The lower right side of a cleaning robot needs a removable cover, 200 a year. Datum: x from the centre line (right is negative), y rearward from the upright seam between nose and side, z from the floor.

It tucks behind the upper side cover, whose inner face lies at x = −412. That cover's opening is a circle of 726 mm radius about (y 780, z 20), cut off at z = 680. The frame's floor plate reaches x = −407. The rear door ends at x = −348, and its outside has a radius of 682 mm about y = −66. Frame tabs with M6 nuts stand behind that same curve, 32° round from the middle, at z = 250 and 545; they scatter by up to 4 mm. The screws have captive washers 25 mm across.

An ultrasonic sensor in a 44 mm cup looks out sideways at (182, 312). Below, a squeegee needs room up to z = 50 ahead of y = 405, rising to 120 at y = 520. Carts knock it; splashes wet it.

This cover is a side and a corner in one, so that the screws sit at the back and the side stays plain. It is formed from ABS, outside up, with 4 mm walls, and routed to shape. The corner is only 62 mm deep, and its far end still falls away from the pull by 31°, so it releases well.

The outside lies at x = −412, against the upper cover's inner face. The inside then clears the floor plate by 1 mm, which backs it when a cart hits.

The front edge is an arc of 737 mm radius, 11 mm larger than the opening, and that lap hides the joint. The panel stops 2 mm short of the door.

The hem runs at z = 58, then climbs from y = 405 to clear the squeegee. Below z = 190 the back leans in toward the floor. The screw holes are 14 mm, which takes up the tabs' 4 mm of scatter.

The model, in build123d:

```python
"""Right panel."""

import functools
import math
from build123d import *

WALL = 4  # formed ABS covers
HALF_WIDTH = 430
NOSE_LENGTH = 275  # ahead of the seam
NOSE_SIDE_R = 200
NOSE_R = ((HALF_WIDTH - NOSE_SIDE_R) ** 2 + NOSE_LENGTH**2 - NOSE_SIDE_R**2) / (2 * (NOSE_LENGTH - NOSE_SIDE_R))
NOSE_TURN = math.degrees(math.asin((HALF_WIDTH - NOSE_SIDE_R) / (NOSE_R - NOSE_SIDE_R)))  # where the two arcs meet
CORNER_R, CORNER_Y = 100, 465  # upper rear corners
BOW_R = 700  # the back
BOW_TURN = math.degrees(math.asin((HALF_WIDTH - CORNER_R) / (BOW_R - CORNER_R)))
BOW_Y = CORNER_Y - (BOW_R - CORNER_R) * math.cos(math.radians(BOW_TURN))  # its centre
CUP_D = 44
TOP_Z = 905
SIDE_HEM, SPLIT_X, COVER_GAP = 58, 350, 2
OVERHANG_Z = (680, 745)
PANEL_ARC, PANEL_R, LAND = (780, 20), 726, 12  # opening in the upper side cover, and the flat land round it
FACET_DEPTH = 14
PANEL_INSET, PANEL_SHIFT, TUCK, TUCK_Z = FACET_DEPTH + WALL, 30, 30, 190
PANEL_HEEL = [(405, SIDE_HEM), (560, 175)]  # the hem rises over the squeegee
SIDE_SENSOR = (182, 312)
DOOR_R, DOOR_Y = BOW_R - PANEL_INSET, BOW_Y - PANEL_SHIFT
DOOR_SCREW_Z = (250, 545)
CORNER_SCREW_TURN = 32  # flanks and side panels
COVER_HOLE = 14
SIDES = (1, -1)  # left, right


def sin(degrees):
    return math.sin(math.radians(degrees))


def cos(degrees):
    return math.cos(math.radians(degrees))


def plan(z, inset=0, shift=0):
    """The body's outline at a height, drawn in by inset, with its back moved forward by shift."""
    side, nose, corner, bow = (r - inset for r in (NOSE_SIDE_R, NOSE_R, CORNER_R, BOW_R))
    half = HALF_WIDTH - inset
    cheek = (nose * sin(NOSE_TURN), NOSE_R - NOSE_LENGTH - nose * cos(NOSE_TURN))
    hip = (bow * sin(BOW_TURN), BOW_Y - shift + bow * cos(BOW_TURN))
    with BuildSketch(Plane.XY.offset(z)) as outline:
        with BuildLine():
            RadiusArc((-cheek[0], cheek[1]), cheek, -nose)
            RadiusArc(cheek, (half, 0), -side)
            Line((half, 0), (half, CORNER_Y - shift))
            RadiusArc((half, CORNER_Y - shift), hip, -corner)
            RadiusArc(hip, (-hip[0], hip[1]), -bow)
            RadiusArc((-hip[0], hip[1]), (-half, CORNER_Y - shift), -corner)
            Line((-half, CORNER_Y - shift), (-half, 0))
            RadiusArc((-half, 0), (-cheek[0], cheek[1]), -side)
        make_face()
    return outline.sketch


def on_back(turn, z, r=DOOR_R, centre_y=DOOR_Y):
    """The tangent plane on the back, so many degrees round toward the left."""
    return Plane((r * sin(turn), centre_y + r * cos(turn), z), (-cos(turn), sin(turn), 0), (sin(turn), cos(turn), 0))


SIDE_SENSOR_SEATS = [Plane((side * (HALF_WIDTH - PANEL_INSET), *SIDE_SENSOR), (0, side, 0), (side, 0, 0)) for side in SIDES]
PANEL_SCREW_SEATS = [on_back(side * CORNER_SCREW_TURN, z) for side in SIDES for z in DOOR_SCREW_Z]


def panel_opening(r, top):
    with BuildSketch() as opening:
        with Locations(PANEL_ARC):
            Circle(r)
        split(bisect_by=Plane.XZ.offset(-top))
    return opening.sketch


@functools.cache
def lower_form(wall):
    """The grey body, tucked in toward the floor at the back."""
    inset, tuck = PANEL_INSET + wall, TUCK * TUCK_Z / (TUCK_Z - SIDE_HEM)
    with BuildPart() as form:
        loft([plan(0, inset, PANEL_SHIFT + tuck), plan(TUCK_Z, inset, PANEL_SHIFT), plan(OVERHANG_Z[1], inset, PANEL_SHIFT)], ruled=True)
    return form.part


def panel_outline():
    with BuildSketch(Plane.YZ) as outline:
        Polygon((0, SIDE_HEM), *PANEL_HEEL, (700, PANEL_HEEL[-1][1]), (700, TOP_Z), (0, TOP_Z), align=None)
        add(panel_opening(PANEL_R + LAND - 1, OVERHANG_Z[0] - COVER_GAP), mode=Mode.INTERSECT)
    return outline.sketch


@functools.cache
def make_left_panel():
    with BuildPart() as panel:
        extrude(panel_outline(), HALF_WIDTH, dir=(1, 0, 0))
        split(bisect_by=Plane.YZ.offset(SPLIT_X))
        add(lower_form(0), mode=Mode.INTERSECT)
        add(lower_form(WALL), mode=Mode.SUBTRACT)
        with Locations(SIDE_SENSOR_SEATS[0]):
            Cylinder(CUP_D / 2, 20, mode=Mode.SUBTRACT)
        with Locations(*PANEL_SCREW_SEATS[:2]):
            Cylinder(COVER_HOLE / 2, 20, mode=Mode.SUBTRACT)
    return panel.part


with BuildPart() as panel:
    add(mirror(make_left_panel(), Plane.YZ, mode=Mode.PRIVATE))

result = panel.part
```
